A talking toy listens through a small hole in its face, but its own speaker and a purring motor sit in the same case. The part I need from you holds the microphone and keeps that inside noise from its front.

Measure from the floor of a round duct in the shell. The duct is 5.6 mm across at the floor, opens by 1 degree a side, and is 4 mm deep. A 1.3 mm sound hole goes through the middle of the floor. The microphone is a can, 4 mm across and 1.5 mm long; it listens toward the floor, and its two leads leave at the back. Someone pushes the set in by thumb, without glue, and it must stay put when the toy is dropped. 50,000 a year.

Soft rubber seals, grips and damps in one piece, so this is a moulded silicone cup. Its outside is 6 mm, 0.4 mm over the duct at the floor and still nearly 0.3 mm over at its rear end. The squeeze seals it and holds it without glue. A 0.3 mm chamfer at the front lets it start by thumb.

The pocket is 3.8 mm for the 4 mm can, so the can is gripped too, and no sound creeps round it. A floor 1.2 mm thick keeps the can off the shell, where the motor's hum would come through. A 1.3 mm hole in it carries on the shell's sound hole.

The cup is 3.5 mm long and ends inside the duct. The pocket is 2.3 mm deep, so the can sits 0.8 mm below the rim.

The model, in build123d:

```python
"""Microphone boot."""

from build123d import *

LEAD_IN = 0.3
MIC_D = 4
MIC_HOLE_D = 1.3
BOOT_D = 6
BOOT_L = 3.5
BOOT_FLOOR = 1.2
ON_FLOOR = (Align.CENTER, Align.CENTER, Align.MIN)

with BuildPart() as boot:
    Cylinder(BOOT_D / 2, BOOT_L, align=ON_FLOOR)
    chamfer(boot.edges().group_by(Axis.Z)[0], LEAD_IN)
    with Locations((0, 0, BOOT_L)):
        CounterBoreHole(MIC_HOLE_D / 2, MIC_D / 2 - 0.1, BOOT_L - BOOT_FLOOR)

result = boot.part
```
